A webcam looks down on an open book from the front of a mast. Its foot has only a tripod thread, so it needs an adapter to the mast.

Datum: the tripod thread's axis where it meets the mast's front face.

- Mast: 59 wide and 14 thick, with a vertical slot 22 wide on the centre line; the slot's parallel part is 10 deep. M3 screws come from behind at 16.5 either side, 12 above and 28 below the datum.
- Camera: foot 40 wide and 54 high; 1/4-20 thread, 6 deep, which should take 4.5 to 5 of screw. The screw to use is 12.7 long, put in from the mast's side through the slot.
- Load: 85 g, centred about 35 in front of the mast.
- The adapter must stay square to the mast when the camera's cable is pulled.
- Volume: five a year; indoor use.

The tripod screw sets the thickness. It is 12.7 long and the camera should take 4.5 to 5 of it, so about 8 mm must lie under its head. A plate of 5 plus a key of 3 gives 4.7 in the thread.

The key is 21.7 wide and sits in the mast's 22 mm slot. It centres the plate while the screws go in, and it leaves the plate itself thin. The plate is 57 × 64, a little narrower than the mast, and reaches at least 10 mm past the four screws. They end in brass inserts, so the camera can come off repeatedly.

The weight puts only 0.03 N·m on the plate, so any plastic would carry it. I print it in PETG on its front face, with the key on top and no support.

CAD program (FreeCAD, mm):

```python
"""Page bracket. Origin on the tripod screw, in the face that lies on the mast; +z points into the mast, -y up it."""

import FreeCAD as App
import Part
from FreeCAD import Vector

FIT = 0.3  # sliding play between prints
LEAD_IN = 0.5
SLOT_W = 22
MAST_HOLE_X = 16.5
MAST_HOLE_Z = -8
MAST_PITCH = 20
PAGE_Z = 200
PAGE_PLATE = (57, 64, 5)  # width, height, thickness
PAGE_PLATE_Z, PAGE_KEY = 194, 3
PAGE_SCREWS = [(s * MAST_HOLE_X, MAST_HOLE_Z + k * MAST_PITCH) for s in (-1, 1) for k in (9, 11)]


def rounded_box(width, height, thick, radius, y, z):
    """A box with rounded upright edges, centred on (0, y), up from z."""
    box = Part.makeBox(width, height, thick, Vector(-width / 2, y - height / 2, z))
    return box.makeFillet(radius, [e for e in box.Edges if e.BoundBox.ZLength > thick / 2])


def mouth_hole(d, depth, lead=LEAD_IN):
    """A hole down from z = 0, with a lead-in."""
    tool = Part.makeCylinder(d / 2, depth - lead, Vector(0, 0, -depth))
    return tool.fuse(Part.makeCone(d / 2, d / 2 + lead, lead, Vector(0, 0, -lead)))


# heat-set inserts; their knurl melts into the wall of a hole of d + 1
def insert_hole(size, depth):
    return mouth_hole(size + 1, depth, 0.3)


width, height, thick = PAGE_PLATE
bracket = rounded_box(width, height, thick, 3, PAGE_Z - PAGE_PLATE_Z, -thick)
# Key in the mast's slot
key = rounded_box(SLOT_W - FIT, 24, PAGE_KEY, 3, 0, 0)
key = key.makeChamfer(LEAD_IN, [e for e in key.Edges if e.CenterOfMass.z > PAGE_KEY - 0.001])
bracket = bracket.fuse(key).removeSplitter()

holes = [Part.makeCylinder(3.3, thick + PAGE_KEY + 2, Vector(0, 0, -thick - 1))]
holes += [insert_hole(3, thick).translated(Vector(x, PAGE_Z - z, 0)) for x, z in PAGE_SCREWS]

result = bracket.cut(holes).removeSplitter()
Part.show(result)
```
